As a drone's spray tank empties at up to 5 L/min, air has to get in through its filler cap without liquid getting out. This part holds the valve that does it, a soft duckbill with a 4.2 mm body, 9 mm long, under a 6.4 mm flange. The cap's top is 3 mm thick and has two 8 mm holes, 53.7 mm apart: one for the breather, one to tether it, so that it isn't lost when it is pulled out for cleaning. It is fitted by hand, from above only. Chemicals splash it from below and sun reaches it from above. The yearly need is 300.

It has to snap into two holes from one side, seal, and bend when the breather is pulled. One piece of soft rubber does all three. Silicone keeps its spring in the sun, and compression moulding needs only a simple tool, parted under the strap.

Each hole gets a stud of 8.4 mm, a light squeeze in 8 mm. Its barb swells to 9.4 mm just under the 3 mm top, and tapers to 7 mm at the tip so that a thumb can push it in.

Discs of 22 and 18 mm cover the holes. A strap 7 mm wide and 2 mm thick joins them, thin enough to flex while one stud stays in.

A 4 mm bore runs through the breather and grips the valve's 4.2 mm body. A 4 mm crown on the disc makes the way 12 mm long, so the valve's 9 mm body lies wholly inside, under its flange.

The model, in build123d:

```python
"""Vent plug. Breather and its tether: two barbed studs that are pushed through the cap. A duckbill valve in its bore lets air in and nothing out."""

import math
from build123d import *

CAP_TOP = 3
VENT_AT, TETHER_AT, VENT_HOLE, VENT_D, TETHER_D, VENT_STRAP, VENT_CROWN = (14, 6), (-34, -18), 8, 22, 18, (7, 2), 4
VENT_BARB, VENT_BORE = 0.7, 4
UP = (Align.CENTER, Align.CENTER, Align.MIN)
VENT_SPAN = math.dist(VENT_AT, TETHER_AT)

r = VENT_HOLE / 2
stud = [(0, -CAP_TOP - 3), (r - 0.5, -CAP_TOP - 3), (r + VENT_BARB, -CAP_TOP - 0.6), (r + VENT_BARB, -CAP_TOP), (r + 0.2, -CAP_TOP), (r + 0.2, 0), (0, 0)]
with BuildPart() as vent:
    with BuildSketch():
        Circle(VENT_D / 2)
        with Locations((VENT_SPAN, 0)):
            Circle(TETHER_D / 2)
        Rectangle(VENT_SPAN, VENT_STRAP[0], align=(Align.MIN, Align.CENTER))
    extrude(amount=VENT_STRAP[1])
    with Locations((0, 0, VENT_STRAP[1])):
        Cone(VENT_D / 2 - 4, VENT_D / 2 - 6, VENT_CROWN, align=UP)
    with Locations((0, 0), (VENT_SPAN, 0)):
        add(Solid.revolve(Face(Wire.make_polygon([(r, 0, z) for r, z in stud])), 360, Axis.Z))
    Cylinder(VENT_BORE / 2, 20, mode=Mode.SUBTRACT)

result = vent.part
```
